Inside an ion pump, titanium sputtered from the cathodes settles on every surface in view, and a continuous film along an insulator would short it. This part keeps the earthed end of one insulator clean. The insulator is an alumina cylinder, 10 mm across and 14 mm long, drawn by an M3 screw on its axis toward an earthed plate 28 mm wide, with this part clamped between the two. A bracket at up to 7.7 kV sits on the insulator's far end, and 3 mm must stay clear between live and earthed metal. It works in ultra-high vacuum and is baked at 350 °C. With four to a pump, 1,600 are needed each year.

A cup round the insulator shades it from the side without touching it. It is 16 mm across and 10 mm high, in 0.5 mm 304L, which stands the bake and gives off little gas.

The height balances two needs. The wall hides 9.5 mm of the insulator's 14 mm, and its rim stays 4.5 mm from the live bracket, where 3 mm are required. Round the insulator there is a 2.5 mm gap, so film on the cup can't bridge to the ceramic.

The floor has a 3.4 mm hole for the screw. The corner's inside radius is 1.5 mm, which leaves 12 mm of flat floor under the 10 mm insulator, so it seats squarely.

At 1,600 a year the cup is spun over a simple former; a set of drawing dies would cost more than it saves.

The part in CadQuery (millimetres):

```python
"""Shield. A cup that keeps sputtered titanium off the earthed end of an insulator."""

import cadquery as cq

CATHODE_SCREW_HOLE = 3.4
SHIELD_D, SHIELD_H, SHIELD_T, SHIELD_R = 16, 10, 0.5, 1.5


shield = (
    cq.Workplane("XY")
    .circle(SHIELD_D / 2)
    .extrude(SHIELD_H)
    .faces("<Z")
    .edges()
    .fillet(SHIELD_R + SHIELD_T)
    .faces(">Z")
    .shell(-SHIELD_T)
    .faces("<Z")
    .workplane(origin=(0, 0, 0))
    .hole(CATHODE_SCREW_HOLE)
)

result = shield
```
